- Braces the outer end of a cross beam, from which a post hangs that tows one half of a ball picker. One each side.
- Datum: the inner corner where the beam's front face meets the outer side of a lengthwise frame tube. All tubes are 40 mm square and at one level.
- Beam and post: the front faces are flush. The beam reaches 145 mm outward from the corner, and the post follows from 145 to 185 mm.
- Lengthwise side: the frame tube runs 118 mm forward from the corner. The flush end of a front cross tube follows, from 118 to 158 mm.
- Load: 1.5 kN rearward at the post's foot, 195 mm below the beam's middle.
- Outdoors. 400 a year.

The post joins the beam at its end, and the shove twists that joint with 1,500 × 0.195 = 290 N m. The brace gives the post a second hold on its front face.

I therefore let it reach as far as the corner allows: 185 mm outward, to the post's outer edge, and 158 mm forward, to the front of the cross tube. Each end then spans a joint. At the rear it covers the post's full 40 mm and 22 mm of the beam; in front, the cross tube's end and 13 mm of the frame tube.

It is 40 × 40 × 3 mm tube in S235, like its neighbours, so that top and bottom lie flush. Both ends are sawn at a slant, 40.5° and 49.5° off square, and the long side measures 243 mm. Turned over, it fits the other side.

CAD program (CadQuery, mm):

```python
"""Wing brace."""

import math
import cadquery as cq


TUBE = (40, 40, 3)
TUBE_CORNER = 1.5
LOOP_Y = 240
PORTAL_X = -1510
BEAM_X = -1352
SECTION_Y = 425


def tan(angle):
    return math.tan(math.radians(angle))


def tube_bore(section):
    width, height, wall = section
    return (
        cq.Sketch()
        .rect(width - 2 * wall, height - 2 * wall)
        .vertices()
        .fillet((TUBE_CORNER - 1) * wall)
    )


def tube_outline(section):
    width, height, wall = section
    return cq.Sketch().rect(width, height).vertices().fillet(TUBE_CORNER * wall)


def sawn(section, length, start=0, end=0):
    """Stock along x about the origin, with its ends mitred about z."""
    width, height, _ = section
    reach = length / 2 + 60
    bore = cq.Workplane("YZ").placeSketch(tube_bore(section)).extrude(reach, both=True)
    stock = (
        cq.Workplane("YZ")
        .placeSketch(tube_outline(section))
        .extrude(reach, both=True)
        .cut(bore)
    )
    between_cuts = (
        cq.Workplane("XY")
        .polyline(
            [
                (-length / 2 - width * tan(start), -width),
                (length / 2 - width * tan(end), -width),
                (length / 2 + width * tan(end), width),
                (-length / 2 + width * tan(start), width),
            ]
        )
        .close()
        .extrude(height, both=True)
    )
    return stock.intersect(between_cuts)


def sawn_brace(section, a, b):
    """A tube across a square corner; its outer face reaches a along one leg and b along the other."""
    slant = math.degrees(math.atan2(a, b))
    return sawn(section, math.hypot(a, b) - section[0] / 2 * (a / b + b / a), -slant, 90 - slant)


WING = (BEAM_X - PORTAL_X, SECTION_Y - LOOP_Y)


def make_wing_brace():
    return sawn_brace(TUBE, *WING)


result = make_wing_brace()
```
